The outer body of a robot gripper with eight fingers. Heights are from its lower edge, radii from the tool axis; 50 a year.
- Carries eight levers, 6.6 mm wide with 7 mm hub radius, in planes at 22.5° + 45° steps. Each turns on a screw with a 3 mm shoulder, 12 mm long, at radius 33, height 54. The arms point outward and swing from 33° above level to 31° below.
- Surrounds an octagonal core, 70 mm across flats, up to height 32.6.
- Sits on the core's bridge at height 36.2. Four M3 screws rise there at radius 33.5, at 45°, 135° and so on, ending at 39.8.
- Clears a 38 mm column base, and a 14 mm cable gland at radius 26.75, at −90°.
- Thin films leave below, sloping down at 49° and passing radius 35.25 just under the lower edge.
- Staff push it sideways with 50 N at the lower edge. Indoors, wiped damp.

The housing must hold eight pivots true and pass a 50 N push to four screws. Fifty a year don't pay for a mould, so it is printed upright in ABS, with supports under the inner ring.

An octagon gives each lever a flat facet. At 76.5 mm across flats with a 3 mm wall, it clears the core by 0.25 mm a side. A 7 mm slot in each facet lets the lever through with 0.2 mm each side.

Each slot has a pair of 2.3 mm lugs. They span 11.6 mm, less than the 12 mm shoulder, so the nut seats on steel and can't pinch the lever. Both bores are reamed to 3 mm in one pass.

An inner ring, 5.8 mm thick, sits on the bridge and holds four threaded inserts. The push puts 50 × 36 = 1,800 N·mm on them, at most 1,800 / 67 = 27 N on one screw. The ring is cut back behind the slots and round the gland. A 1.4 mm chamfer inside the lower edge keeps it off the films.

The part in CadQuery (millimetres):

```python
"""Housing."""

import math
import cadquery as cq


def way(angle):
    return cq.Vector(math.cos(math.radians(angle)), math.sin(math.radians(angle)))


FINGERS = 8
SECTOR = 360 / FINGERS
FACETS = [SECTOR / 2 + SECTOR * k for k in range(FINGERS)]
M3_CLEAR = 3.4
INSERT_D, INSERT_L = 4, 4
HOUSING_R, HOUSING_H, WALL = 76.5 / 2, 51, 3  # the radius is to the flats
INSIDE_R = HOUSING_R - WALL
SLOT_W, SLOT_DEPTH = 7, 19
PIVOT = cq.Vector(33, 54)
LUG_T, LUG_R, LUG_ROOT = 2.3, 3.5, 40
PIVOT_D = 3
SHELF_R, RING_INNER, RING_OUTER, RING_TOP = 33.5, 24, 32, 42  # the ring that ties the corners and sits on the bridge
FLOOR_T = 6
BOARD_T = 1.6
BOARD_GAP = 7
HV_BOARD_Z = FLOOR_T + BOARD_GAP
CONTROL_BOARD_Z = HV_BOARD_Z + BOARD_T + BOARD_GAP
SUPPLY_SOCKET = (0, -26.75)
DECK_Z = CONTROL_BOARD_Z + BOARD_T + BOARD_GAP
BOSS_H = 6
GLAND_D = 14
COLUMN_Z = DECK_Z + BOSS_H


def over_corners(flat_radius):
    return 2 * flat_radius / math.cos(math.pi / FINGERS)


crown_start, crown_middle, crown_end = (PIVOT + way(angle) * LUG_R for angle in (25, 102.5, 180))
lugs = (
    cq.Workplane("XZ")
    .workplane(offset=SLOT_W / 2)
    .moveTo(PIVOT.x - LUG_R, HOUSING_H - 3)
    .lineTo(INSIDE_R, LUG_ROOT)
    .lineTo(HOUSING_R - 0.5, LUG_ROOT)
    .lineTo(HOUSING_R - 0.5, HOUSING_H)
    .lineTo(crown_start.x, crown_start.y)
    .threePointArc((crown_middle.x, crown_middle.y), (crown_end.x, crown_end.y))
    .close()
    .moveTo(PIVOT.x, PIVOT.y)
    .circle(PIVOT_D / 2)
    .extrude(LUG_T)
    .mirror("XZ", (0, 0, 0), union=True)
)

part = (
    cq.Workplane("XY")
    .polygon(FINGERS, over_corners(HOUSING_R))
    .polygon(FINGERS, over_corners(INSIDE_R))
    .extrude(HOUSING_H)
    .faces("<Z")
    .edges()
    .filter(lambda e: e.Center().Length < HOUSING_R - WALL / 2)
    .chamfer(1.4)  # room for the films
)
slot = (
    cq.Workplane("YZ", origin=(0, 0, HOUSING_H))
    .slot2D(2 * SLOT_DEPTH, SLOT_W, 90)
    .extrude(HOUSING_R + 1)
)
for angle in FACETS:
    part = part.cut(slot.rotate((0, 0, 0), (0, 0, 1), angle))
for angle in FACETS:
    part = part.union(lugs.rotate((0, 0, 0), (0, 0, 1), angle))

# Ring, set back behind the slots
ring_h = RING_TOP - COLUMN_Z
ring = (
    cq.Workplane("XY", origin=(0, 0, COLUMN_Z))
    .polygon(FINGERS, over_corners(INSIDE_R + 1))
    .polygon(FINGERS, over_corners(RING_INNER))
    .extrude(ring_h)
)
ring_slots = (
    cq.Workplane("XY", origin=(0, 0, COLUMN_Z))
    .polarArray(RING_OUTER + SLOT_W, FACETS[0], 360, FINGERS)
    .slot2D(2 * SLOT_W, SLOT_W)
    .extrude(ring_h)
)
gland = (
    cq.Workplane("XY", origin=(0, 0, COLUMN_Z))
    .moveTo(*SUPPLY_SOCKET)
    .circle(GLAND_D / 2 + 0.5)
    .extrude(ring_h)
)
inserts = (
    cq.Workplane("XY", origin=(0, 0, COLUMN_Z))
    .polarArray(SHELF_R, 45, 360, 4)
    .circle(INSERT_D / 2)
    .extrude(INSERT_L)
)
screws = (
    cq.Workplane("XY", origin=(0, 0, COLUMN_Z))
    .polarArray(SHELF_R, 45, 360, 4)
    .circle(M3_CLEAR / 2)
    .extrude(ring_h)
)

result = part.union(ring.cut(ring_slots).cut(gland)).cut(inserts).cut(screws)
```
